- Purpose: receives and locks a sliding battery drawer in a small indoor car. The drawer is pushed in from the left, often in a hurry and without looking.
- Datum: floor plate's top, under the middle of the battery; x left, y rearward, z up, in mm.
- Drawer: 34 wide (y = ±17), 20 high. Its far end stops at x = -68.5 and has an M4 thread at y = 0, z = 10. Its wide head stays to the left of x = 40.5.
- Locking: a knurled M4 x 10 thumb screw, turned by hand from the right, must grip at least 5 of thread.
- Standoffs, 4.7 across flats, at (-45, -23) and (-45, 20). They are screwed in first, and this part goes over them from above.
- Floor plate: 3.8 holes at (-35, 22) and (28, 22) for M3 screws from below.
- Load: the drawer with its 180 g pack, in barrier knocks.
- Yearly need: 20.

Someone pushing a drawer in blind needs guidance early. A rail 8 mm high runs along the rear side as far as x = 38, so the drawer is steered almost from the start. The mouth at x = -38 flares by 3.5 mm on the front side. Inside, the sides stand at ±17.3, which gives 0.3 mm of play each way.

The end wall is 4 mm thick and stops the drawer. An M4 x 10 screw then has 6 mm left for the thread. Its hole is 5 mm wide, so the screw still finds the insert when the drawer sits a little off.

Two sleeves with 5.8 mm bores fit over the standoffs and take the knocks. The rear standoff's corner lies right at the drawer's path, so that sleeve is open on the inside. Two M3 inserts in bosses along the rail hold the part down.

I print it in PETG, standing on its base. Every wall rises straight, so it needs no supports.

CAD program (build123d, mm):

```python
"""Right cradle. The drawer's dock: it sits round two standoffs and is screwed to the floor; a long rail and a flared mouth lead the drawer to its end wall."""

from build123d import *

M4_CLEAR = 4.4
COLUMN_X, COLUMN_Y = 45, (-97, -54)
INSERT_L = 4
INSERT_D = 4
BATTERY, BATTERY_Y = (108, 28, 33), -74
BAY_PLAY, END_GAP = 1.4, 5.5
CRADLE_X = (41, 64)
CRADLE_H = 20
FORK_D = 9
FORK_BORE = 5.8
DRAWER_WALL = 1.6
DRAWER_LIP = 9
BAY_HALF = BATTERY[1] / 2 + BAY_PLAY
DRAWER_HALF = BAY_HALF + DRAWER_WALL
LIP_X = -BATTERY[0] / 2 - END_GAP
DRAWER_END = LIP_X - DRAWER_LIP
RAIL_PLAY, RAIL_T, RAIL_H, RAIL_END, RAIL_FLARE, STOP_WALL = 0.3, 3, 8, 38, 3.5, 4
CRADLE_SCREWS = [(x, -52) for x in (-35, 28)]
ON_FLOOR = (Align.CENTER, Align.CENTER, Align.MIN)
CUT = Mode.SUBTRACT
LEFT = (1, 0, 0)


def span(x, y, z, mode=Mode.ADD):
    """A block between the two limits of x, y and z, for the part being built."""
    with Locations((sum(x) / 2, sum(y) / 2, sum(z) / 2)):
        return Box(abs(x[1] - x[0]), abs(y[1] - y[0]), abs(z[1] - z[0]), mode=mode)


def rounds(places, d, z, mode=Mode.ADD):
    """Upright cylinders between two heights, for the part being built."""
    with Locations(*[(x, y, min(z)) for x, y in places]):
        return Cylinder(d / 2, abs(z[1] - z[0]), align=ON_FLOOR, mode=mode)


def outline(corners, plane=Plane.XY):
    """A sketch through corners (x, y) or (x, y, radius)."""
    if sum(a[0] * b[1] - a[1] * b[0] for a, b in zip(corners, corners[1:] + corners[:1])) < 0:
        corners = corners[::-1]
    with BuildSketch() as sketch:
        Polygon(*[c[:2] for c in corners], align=None)
        for x, y, *radius in corners:
            if radius and radius[0]:
                fillet(sketch.vertices().sort_by_distance((x, y, 0))[0], radius[0])
    return plane * sketch.sketch


BAY_POSTS = [y - BATTERY_Y for y in COLUMN_Y]

half, back, bore, mouth = DRAWER_HALF + RAIL_PLAY, DRAWER_END - STOP_WALL, FORK_BORE / 2, -CRADLE_X[0] + 3
posts, screws = [(-COLUMN_X, y) for y in BAY_POSTS], [(x, y - BATTERY_Y) for x, y in CRADLE_SCREWS]
with BuildPart() as part:
    with BuildSketch():
        add(outline([(back, -half - RAIL_T, 2), (-COLUMN_X, -half - RAIL_T), (-COLUMN_X, BAY_POSTS[0] - FORK_D / 2), (mouth, BAY_POSTS[0] - FORK_D / 2, 3), (mouth, -half - RAIL_FLARE),
                     (mouth - 2 * RAIL_FLARE, -half), (DRAWER_END, -half), (DRAWER_END, half), (mouth, half), (mouth, BAY_POSTS[1] + FORK_D / 2), (-COLUMN_X, BAY_POSTS[1] + FORK_D / 2),
                     (-COLUMN_X, half + RAIL_T), (back, half + RAIL_T, 2)]))
        with Locations(*posts):
            Circle(FORK_D / 2)
    extrude(amount=CRADLE_H)
    with BuildSketch():
        add(outline([(mouth, half), (RAIL_END - 2 * RAIL_T, half), (RAIL_END, half + RAIL_T - 1), (RAIL_END, half + RAIL_T), (mouth, half + RAIL_T)]))
        with Locations(*screws):
            Circle(FORK_D / 2)
    extrude(amount=RAIL_H)
    rounds(posts, FORK_BORE, (0, CRADLE_H), CUT)
    for x, y in posts:
        with Locations((x, y, 0)):
            Cone(bore + 0.4, bore, 0.4, align=ON_FLOOR, mode=CUT)
    span((-COLUMN_X - bore, -COLUMN_X + bore), (half, BAY_POSTS[1]), (0, CRADLE_H), CUT)
    span((DRAWER_END, mouth), (0, half), (0, CRADLE_H), CUT)
    rounds(screws, INSERT_D, (0, INSERT_L + 2), CUT)
    with Locations(Plane((back, 0, CRADLE_H / 2), z_dir=LEFT)):
        Cylinder(M4_CLEAR / 2 + RAIL_PLAY, STOP_WALL, align=ON_FLOOR, mode=CUT)

result = part.part
```
